- Carries a robot's electronics, about 2 kg, between two tiers of posts. Air must rise through it to the computer.
- Datum: robot's centre, shelf's underside; x right, y forward.
- Posts: 17 mm hexagons above and below, joined by M6 studs at (±68,112),(±130,−150).
- M4 screws from above: inverter (−142/−82,−101/71), converter (−122,107/193), router (122,99/201), riser (±68,205/243).
- Boards, on M3 spacers 10 above the datum: computer 170 × 170 round (80,−15), holes (1.35,59.84),(158.83,36.98),(1.35,−95.1),(158.83,−95.1); control board (−84/22/84,−212/−124).
- Cable grommets: 30 mm (±112,−190), 20 mm (0,153).
- Room: x ±178, y −239 to 268.
- Yearly need: 300.

The units are light but spread over a large area, so the shelf needs stiffness more than strength. It is 2 mm 5052, laser cut, with both sides and the rear edge folded up 12 mm. The front stays flat.

It measures 344 × 485, which leaves 6 mm at the sides and 9 mm to the parts behind it. The posts clamp it round 6.6 mm holes, so loads from above pass straight through the sheet there and don't bend it.

Units that screw down from above get holes for clinch nuts (5.4 mm), and boards get holes for clinched spacers of the same size. Nobody then has to hold a nut under a full shelf.

A window of 120 × 120 under the computer lets air rise to it from below. It stays inside the board's four spacers. The sheet is left bare.

The part in build123d (millimetres):

```python
"""Shelf."""

from build123d import *

CUT = Mode.SUBTRACT
CLEAR = {3: 3.4, 4: 4.5, 5: 5.5, 6: 6.6, 8: 9, 12: 13}  # clearance holes, ISO 273
CLINCH_HOLE = {3: 4.2, 4: 5.4, 5: 6.4, 6: 8.7, 8: 10.5}  # for self-clinching nuts


def grid(x, y, about=(0, 0)):
    """Four places at plus and minus x and y."""
    return [(about[0] + i * x, about[1] + j * y) for i in (1, -1) for j in (1, -1)]


def pair(x, *ys):
    """Places on the right and on the left."""
    return [(i * x, y) for y in ys for i in (1, -1)]


def shifted(points, by):
    return [(x + by[0], y + by[1]) for x, y in points]


AXLE_Y = 8
HOUSING_SCREWS = [(x, j * 104) for x in (68, 160) for j in (1, -1)]
POSTS = [*pair(HOUSING_SCREWS[0][0], AXLE_Y + HOUSING_SCREWS[0][1]), *pair(130, -150)]
SHELF_T = 2
SHELF_HALF = 172
SHELF_REAR = -230
SHELF_FRONT = 255
SHELF_WALL = 12
SHELF_GROMMETS, LIDAR_GROMMET = pair(112, -190), (0, 153)
INVERTER_AT, INVERTER_HOLES = (-112, -15), grid(30, 86)
CONVERTER_AT, CONVERTER_HOLES = (-122, 150), [(0, 43), (0, -43)]
ROUTER_AT, ROUTER_HOLES = (122, 150), [(0, 51), (0, -51)]
COMPUTER_AT, COMPUTER_HOLES = (80, -15), [(-78.65, 74.84), (78.83, 51.98), (-78.65, -80.1), (78.83, -80.1)]  # Mini-ITX holes C, F, H and J, from the component side
RISER_SCREWS = pair(68, 205, 243)
STANDOFF_D = 5.4
BOARD_AT = (0, -168)
BOARD_HOLES = [(x, j * 44) for x in (-84, 22, 84) for j in (1, -1)]
UNIT_SCREWS = [*shifted(INVERTER_HOLES, INVERTER_AT), *shifted(CONVERTER_HOLES, CONVERTER_AT), *shifted(ROUTER_HOLES, ROUTER_AT), *RISER_SCREWS]
SHELF_STANDOFFS = [*shifted(COMPUTER_HOLES, COMPUTER_AT), *shifted(BOARD_HOLES, BOARD_AT)]


def fold(line, t, along, span, radii=None):
    """Folded sheet: one face follows the line and the metal lies to its left. The inside radius is the thickness, unless radii gives another for a corner."""
    face = [Vector(p) for p in line]
    ways = [(b - a).normalized() for a, b in zip(face, face[1:])]
    lefts = [Vector(-w.Y, w.X) for w in ways]
    back = [p + (a + b) * (t / (1 + a.dot(b))) for p, a, b in zip(face, [lefts[0], *lefts], [*lefts, lefts[-1]])]
    lo, hi = span if isinstance(span, tuple) else (-span, span)
    plane = {"x": Plane.YZ.offset(lo), "y": Plane.XZ.offset(-hi), "z": Plane.XY.offset(lo)}[along]
    with BuildSketch(plane) as section:
        Polygon(*[(p.X, p.Y) for p in face + back[::-1]], align=None)
        for k in range(1, len(face) - 1):
            r = (radii or {}).get(k, t)
            inside, outside = (back[k], face[k]) if ways[k - 1].cross(ways[k]).Z > 0 else (face[k], back[k])
            fillet(section.vertices().sort_by_distance(inside)[0], r)
            fillet(section.vertices().sort_by_distance(outside)[0], r + t)
    extrude(section.sketch, amount=hi - lo, dir=plane.z_dir)


with BuildPart() as shelf:
    fold([(SHELF_REAR, SHELF_WALL), (SHELF_REAR, 0), (SHELF_FRONT, 0)], SHELF_T, "x", SHELF_HALF - 3 * SHELF_T)
    fold([(-SHELF_HALF, SHELF_WALL), (-SHELF_HALF, 0), (SHELF_HALF, 0), (SHELF_HALF, SHELF_WALL)], SHELF_T, "y", (SHELF_REAR + 3 * SHELF_T, SHELF_FRONT))
    with BuildSketch():
        for d, at in ((CLEAR[6], POSTS), (CLINCH_HOLE[4], UNIT_SCREWS), (STANDOFF_D, SHELF_STANDOFFS), (30, SHELF_GROMMETS), (20, [LIDAR_GROMMET])):
            with Locations(*at):
                Circle(d / 2)
        with Locations(COMPUTER_AT):
            RectangleRounded(120, 120, 10)  # air rises here from the chassis
    extrude(amount=SHELF_T, mode=CUT)

result = shelf.part
```
